This part joins a servo motor to a strain wave reducer and keeps the reducer's grease out of the motor. Measure from the motor's face. The motor has a 60 mm square flange with a Ø50 × 3 pilot and four M5 screws in its corners on a 70 circle, weighs up to 1.8 kg and may lie level. The reducer's fixed ring, Ø85, ends at 20.5. Of its twelve holes on a 75 circle, eight hold M4 screws whose Ø7 heads stand 4 mm out toward the motor; the other four, 90° apart, are free for long M4 screws into the housing behind. The turning cup's Ø63 rim is flush with the ring, and a Ø25 hub stands 5.2 mm out of it. A 20 × 35 × 7 shaft seal runs on the input shaft's Ø20 sleeve. The finished drive is lowered through a Ø92 bore. Yearly need: 400.

Nearly every surface is round and must be true to one axis, so the plate is turned from 6061 bar, and only the holes go on the mill. The loads are small: the motor's weight of 18 N, its torque of about 2 N m and, at the reducer's peak, a thrust of some 150 N along the shaft. Aluminium carries them easily.

The outside is Ø90, which passes the Ø92 bore with 1 mm all round. A 3 mm lip centres the plate on the reducer's ring, and a Ø50 recess, 4 deep, centres the motor on the other face.

Eight pockets, Ø8 × 5, swallow the ring's screw heads, so the plate lies flat on the ring. Four through holes take the long screws, midway between the motor's, so that their heads pass 4 mm beside its flange. The motor's M5 threads are blind, which keeps grease from creeping along them. The flat joint to the ring has no gasket and takes anaerobic sealant.

A Ø65 recess, 1.5 deep, keeps the plate off the turning cup. A Ø40 room clears the hub, and the seal sits behind it against a shoulder.

CAD program (CadQuery, mm):

```python
"""Motor plate. The motor's face is at z = -31.5, and the reducer lies toward +z."""

from math import cos, radians, sin
import cadquery as cq

PITCH = {2: 0.4, 2.5: 0.45, 3: 0.5, 4: 0.7, 5: 0.8, 6: 1, 8: 1.25, 10: 1.5}
CLEAR = {2: 2.4, 2.5: 2.9, 3: 3.4, 4: 4.5, 5: 5.5, 6: 6.6, 8: 9, 10: 11}
LEAD = 0.5  # lead-in chamfer


def polar(radius, angle):
    return radius * cos(radians(angle)), radius * sin(radians(angle))


def circle_of(diameter, count, start=0):
    return [polar(diameter / 2, start + 360 * k / count) for k in range(count)]


WAIST_MOTOR_PILOT, WAIST_MOTOR_PILOT_H = 50, 3
WAIST_MOTOR_PCD, WAIST_MOTOR_SCREW, WAIST_MOTOR_SHAFT_L = 70, 5, 30
MAIN_CUP_OD, MAIN_CUP_W = 85, 10
MAIN_CUP_PCD, MAIN_CUP_COUNT, MAIN_CUP_SCREW = 75, 12, 4
INPUT_SEAL_OD, INPUT_SEAL_W = 35, 7
CUP_SEAT_Z = -1
RING_END_Z = CUP_SEAT_Z - MAIN_CUP_W
MOTOR_Z = CUP_SEAT_Z - WAIST_MOTOR_SHAFT_L - 0.5
MOTOR_PLATE_D, MOTOR_PLATE_LIP, INPUT_SEAL_Z = 90, 3, -25
RING_HOLES = circle_of(MAIN_CUP_PCD, MAIN_CUP_COUNT)
PLATE_BOLTS = RING_HOLES[::3]
RING_BOLTS = [p for p in RING_HOLES if p not in PLATE_BOLTS]
HEAD_POCKET_D, HEAD_POCKET_DEPTH = 8, 5

pilot_r = WAIST_MOTOR_PILOT / 2
plate_r = MOTOR_PLATE_D / 2
cup_r = MAIN_CUP_OD / 2
seal_r = INPUT_SEAL_OD / 2
lip_z = RING_END_Z + MOTOR_PLATE_LIP
seal_top_z = INPUT_SEAL_Z + INPUT_SEAL_W
pilot_z = MOTOR_Z + WAIST_MOTOR_PILOT_H + 1
MOTOR_PLATE_SECTION = [
    (pilot_r, MOTOR_Z + LEAD), (pilot_r + LEAD, MOTOR_Z),
    (plate_r - LEAD, MOTOR_Z), (plate_r, MOTOR_Z + LEAD),
    (plate_r, lip_z - LEAD), (plate_r - LEAD, lip_z),
    (cup_r + LEAD, lip_z), (cup_r, lip_z - LEAD),
    (cup_r, RING_END_Z), (32.5, RING_END_Z), (32.5, RING_END_Z - 1.5),
    (20, RING_END_Z - 1.5), (20, seal_top_z),
    (seal_r + LEAD, seal_top_z), (seal_r, seal_top_z - LEAD),
    (seal_r, INPUT_SEAL_Z), (14, INPUT_SEAL_Z), (14, pilot_z), (pilot_r, pilot_z)]

ring_end = cq.Workplane("XY", origin=(0, 0, RING_END_Z))
motor_face = cq.Workplane("XY", origin=(0, 0, MOTOR_Z))
motor_holes = circle_of(WAIST_MOTOR_PCD, 4, 45)

plate = cq.Workplane("XZ").polyline(MOTOR_PLATE_SECTION).close().revolve(360, (0, 0), (0, 1))

plate = plate.cut(
    ring_end.pushPoints(PLATE_BOLTS).circle(CLEAR[MAIN_CUP_SCREW] / 2).extrude(MOTOR_Z - RING_END_Z)
)
plate = plate.cut(
    ring_end.pushPoints(RING_BOLTS).circle(HEAD_POCKET_D / 2).extrude(-HEAD_POCKET_DEPTH)
)

# A blind thread at its major diameter, with two pitches of tap drill below it.
thread_depth = 11.5
pitch = PITCH[WAIST_MOTOR_SCREW]
plate = plate.cut(
    motor_face.pushPoints(motor_holes).circle(WAIST_MOTOR_SCREW / 2).extrude(thread_depth)
)
plate = plate.cut(
    motor_face.pushPoints(motor_holes).circle((WAIST_MOTOR_SCREW - pitch) / 2).extrude(thread_depth + 2 * pitch)
)

result = plate
```
